This is the middle cover of a pool cleaning robot, in full sun and chlorinated water; 20,000 are needed a year. With x across the robot, y along its travel and z up from the floor, all from its centre, it fits round a chassis with screw pads at y = ±94, x = ±90, z = 68 and a ledge at z = 57.8; end caps lap its edges at x = ±126; and a grille sits on top at z = 266.5, with a throat of 38.5 mm radius and two 12 mm wide snap tongues on the x axis that reach out to 43.2 mm. It must clear two brushes of 45 mm radius that turn about y = ±146, z = 45, and hold two half-round foam floats, 45.6 mm in radius about y = ±94.5, z = 134, each lifting 4 N, with 10.8 mm peg holes 16 mm deep at y = ±112, z = 134 in their ends at x = -14.

The cover is a tunnel of constant section, 252 mm long, so I mould it in ASA, which stands the sun, with two cores that meet in the middle. Their draft lets the wall grow from 3 mm at the ends to 4.2 mm at the centre.

The section is a hexagon with large round corners. Each nose has a 50 mm radius, which leaves room for a float inside, and turns back in above the brush with about 7 mm to spare; the skirt's lower edge, at y = 97.4, passes it by 5.3 mm. A 1.8 mm web across each nose carries a hollow peg that enters the float by 16 mm.

The outlet is a round hole with two notches that end at 42.2 mm, so each tongue of the grille catches 1 mm under the wall. A small cone at the hole's upper edge leads the grille's throat in. Four 3.2 mm holes take screws from outside, behind the brushes.

The part in build123d (millimetres):

```python
"""Shell."""

from functools import cache
from math import cos, pi, radians, sin, tan
from build123d import *

WALL = 3
DRAFT = 1
FINE = 0.6
COVE = 1.2
TOP_Z, TOP_R, SLOPE = 266.5, 40, 62
NOSE_Y, NOSE_Z, NOSE_R, CHIN = 94.5, 134, 50, 35
SKIRT_Y, SKIRT_Z = 97.4, 58
SHELL_X = 126
SKIRT_SCREW_X = 90
SKIRT_SCREW_Z = 68
THROAT_R = 36.3
TONGUE_W = 12
TONGUE_X = 43.2
FOAM_X = 130
FOAM_L = 116
PEG_Y, PEG_D, PEG_IN = 112, 10, 16
UP = (Align.CENTER, Align.CENTER, Align.MIN)
CUT = Mode.SUBTRACT


def lean(depth, angle=FINE):
    return depth * tan(radians(angle))


def side(x, way=1):
    """A plane across the rollers; its sketches are drawn in (y, z)."""
    return Plane((x, 0, 0), x_dir=(0, way, 0), z_dir=(way, 0, 0))


def flank(y, z, way=1):
    """A plane along the rollers, facing way along y."""
    return Plane((0, y, z), x_dir=(1, 0, 0), z_dir=(0, way, 0))


def level(z, way=1):
    return Plane((0, 0, z), x_dir=(1, 0, 0), z_dir=(0, 0, way))


def drafted(outline, plane, depth, angle=DRAFT):
    """The outline, drawn out from the plane, narrowing by the draft."""
    return plane * Solid.extrude_taper(outline.face(), (0, 0, depth), angle)


def figure(*points, radii=()):
    """A polygon; radii lists (corner number, radius)."""
    clockwise = sum((b[0] - a[0]) * (b[1] + a[1]) for a, b in zip(points, points[1:] + points[:1])) > 0
    with BuildSketch() as outline:
        Polygon(*(points[::-1] if clockwise else points), align=None)
        for corner, radius in radii:
            fillet(outline.vertices().sort_by_distance(points[corner])[0], radius)
    return outline.face()


def mirrored(*half, radii=()):
    """A polygon from its right half."""
    return figure(*half, *[(-y, z) for y, z in reversed(half)], radii=[*radii, *[(-1 - k, r) for k, r in radii]])


def taper_pin(diameter, depth):
    """A drafted pin, or the hole that it leaves, with that diameter on z = 0."""
    return Solid.make_cone(diameter / 2, diameter / 2 - lean(depth), depth)


def boss(diameter, height, bore=0, depth=0):
    """A boss that stands on z = 0 with that diameter at its tip, and its pilot hole."""
    with BuildPart() as part:
        Cone(diameter / 2 + lean(height), diameter / 2, height, align=UP)
        if bore:
            with Locations(level(height, -1)):
                add(taper_pin(bore + 0.1, depth or height), mode=CUT)
                Cone(bore / 2 + 0.4, bore / 2, 0.4, align=UP, mode=CUT)
    return part.part


@cache
def body_outline(out=0.0):
    """The shell's section, grown by out."""
    slope, chin, nose = radians(SLOPE), radians(CHIN), NOSE_R + out
    top, skirt = TOP_Z + out, SKIRT_Y + out
    half_turn, toward = (pi - slope - chin) / 2, (chin - slope) / 2
    corner = (NOSE_Y + nose / cos(half_turn) * cos(toward), NOSE_Z + nose / cos(half_turn) * sin(toward))
    throat = (skirt, corner[1] - (corner[0] - skirt) * tan(chin))
    shoulder = (corner[0] - (top - corner[1]) / tan(slope), top)
    return mirrored((skirt, 20), throat, corner, shoulder, radii=[(1, 7 - out), (2, nose), (3, TOP_R + out)])


def shell_room(way):
    return drafted(body_outline(-WALL), side(-way * SHELL_X, way), SHELL_X, 0.55)


def outlet_outline():
    """The hole for the grille's throat, with a notch for each tongue."""
    with BuildSketch() as outline:
        Circle(THROAT_R + 2.4)
        Rectangle(2 * (TONGUE_X - 1), TONGUE_W + 2)
    return outline.sketch


with BuildPart() as shell:
    extrude(side(0) * body_outline(), SHELL_X, both=True)
    add([shell_room(1), shell_room(-1)], mode=CUT)
    split(bisect_by=level(SKIRT_Z))
    with BuildSketch(side(0)):  # a web in each nose, with a peg for the inner float
        add(body_outline(-1))
        Rectangle(2 * (PEG_Y - PEG_D), 3 * TOP_Z, mode=CUT)
    extrude(amount=0.9, both=True)
    with Locations(side(-0.9, -1)), Locations((PEG_Y, NOSE_Z), (-PEG_Y, NOSE_Z)):
        add(boss(PEG_D, FOAM_X - FOAM_L + PEG_IN - 0.9, PEG_D - 3))
    for way in (1, -1):
        with Locations(flank(way * SKIRT_Y, SKIRT_SCREW_Z, way)), GridLocations(2 * SKIRT_SCREW_X, 1, 2, 1):
            Cylinder(1.6, 8, mode=CUT)  # its screws go in from outside, behind the brushes
    extrude(level(TOP_Z) * outlet_outline(), -6, mode=CUT)
    with Locations(level(TOP_Z, -1)):
        Cone(THROAT_R + 2.2 + COVE, THROAT_R + 2.2, COVE, align=UP, mode=CUT)  # a lead-in under the grille's flange

result = shell.part
```
